On each side of a rover, one part carries the drive motor and the layshaft that it turns through a pair of gears. Ten are needed a year.

Positions from the layshaft's axis, and outward from the rails' outer face:
1. Rail slots for M6 run 43 mm below and 132 mm above.
2. The motor's axis lies 83.75 mm above. It has a 25 mm pilot, 2.5 mm high, and four M4 threads on 38 mm, and hangs on the inner side.
3. The layshaft's housing has a 38 mm spigot, 5 mm long, and four M4 screws on 47 mm that come from the inner side.
4. A 52 mm hub flange turns 6 mm out, and a 152 mm gear 10 mm out. The gear has eight 24 mm windows on a 90 mm circle.
5. The whole unit shifts along the rails to tighten a belt that pulls up to 640 N. The belt, of 5 mm pitch, runs outside the gear from 22 teeth on the layshaft to a 72-tooth pulley 160 mm forward and 78 mm below. All rail screws must be reached with the gear fitted.

What matters most here is the gears' distance. The plate is laser-cut from 6061-T6 with both seats undersize, and then both are bored in one holding, 83.75 mm apart.

It is 5 mm thick. That leaves 1 mm to the hub's flange, matches the housing's spigot, and gives the housing's M4 screws 5 mm of thread. The motor's screws pass through 4.5 mm holes from outside, where their low heads stay clear of the gear.

The outline is 90 × 205 mm and covers both rails' faces. Two upper screws sit 60 mm apart. The lower two lie 14 mm forward and 20 mm back, 45 and 47 mm from the layshaft, so a key reaches them through two of the gear's windows. The belt's back passes 6 mm from the forward screw's axis. On both sides of the rover the 14 mm hole faces forward, as 20 mm there would leave only 2 mm, too little for the key. All four go into the slots, so the plate slides when they are loose and needs no slotted holes of its own.

The model, in FreeCAD:

```python
"""Motor plate. x is measured from the shafts, y is the height above the floor."""

import math
import FreeCAD as App
import Part
from FreeCAD import Vector

CLEAR = {3: 3.4, 4: 4.5, 5: 5.5, 6: 6.6, 8: 9}  # clearance holes, by thread
PROFILE = 30
LOWER_Z, UPPER_Z = 165, 340  # middles of the two levels
PLATE_T = 5
PLATE_W = 90
PLATE_ROUND = 2
PLATE_SCREWS = (PROFILE / 2, PLATE_W - PROFILE / 2)
TYRE_D = 260
AXLE_Z = TYRE_D / 2
BELT_PITCH = 5
RING_TEETH = 72
LAY_TEETH = 22
SHORT_BELT, SHORT_RISE = 600, 26  # pitch length, and slope from wheel to layshaft
MODULE = 1.25
PINION_TEETH = 14
GEAR_TEETH = 120
GEAR_CENTRES = MODULE * (PINION_TEETH + GEAR_TEETH) / 2
MOTOR_PLATE_FOOT = (-14, 20)  # its lower screws, from the layshaft: behind two of the gear's windows and clear of the belt
HOUSING_SCREW = 4
LAY_SPIGOT = 38
LAY_PCD = 47
MOTOR_PCD = 38
MOTOR_SCREW = 4
MOTOR_SEAT = 25.05


def pitch_radius(teeth):
    return teeth * BELT_PITCH / (2 * math.pi)


def belt_centres(length, first, second):
    """Distance between two pulleys of these numbers of teeth that a belt of this pitch length fits."""
    step, centres = pitch_radius(first) - pitch_radius(second), length / 2
    for _ in range(12):
        lean = math.asin(step / centres)
        centres = (length - (first + second) * BELT_PITCH / 2 - 2 * lean * step) / (2 * math.cos(lean))
    return centres


def polar(radius, degrees):
    return radius * math.cos(math.radians(degrees)), radius * math.sin(math.radians(degrees))


def bolt_circle(pcd):
    return [polar(pcd / 2, 45 + 90 * k) for k in range(4)]


def hole(diameter, x, y):
    return Part.makeCylinder(diameter / 2, PLATE_T + 2, Vector(x, y, -1))


LAY_Z = AXLE_Z + polar(belt_centres(SHORT_BELT, RING_TEETH, LAY_TEETH), SHORT_RISE)[1]
MOTOR_Z = LAY_Z + GEAR_CENTRES
UPPER_SCREWS = [(y, UPPER_Z) for y in PLATE_SCREWS]
MOTOR_PLATE_SCREWS = [(y, LOWER_Z) for y in MOTOR_PLATE_FOOT] + [(y - PLATE_W / 2, z) for y, z in UPPER_SCREWS]

plate = Part.makeBox(PLATE_W, UPPER_Z - LOWER_Z + PROFILE, PLATE_T, Vector(-PLATE_W / 2, LOWER_Z - PROFILE / 2, 0))
corners = [e for e in plate.Edges if e.BoundBox.ZLength > PLATE_T / 2]
plate = plate.makeFillet(PLATE_ROUND, corners)

holes = [hole(CLEAR[6], x, y) for x, y in MOTOR_PLATE_SCREWS]
holes.append(hole(LAY_SPIGOT, 0, LAY_Z))
holes += [hole(HOUSING_SCREW, x, LAY_Z + y) for x, y in bolt_circle(LAY_PCD)]
holes.append(hole(MOTOR_SEAT, 0, MOTOR_Z))
holes += [hole(CLEAR[MOTOR_SCREW], x, MOTOR_Z + y) for x, y in bolt_circle(MOTOR_PCD)]

result = plate.cut(holes)
Part.show(result)
```
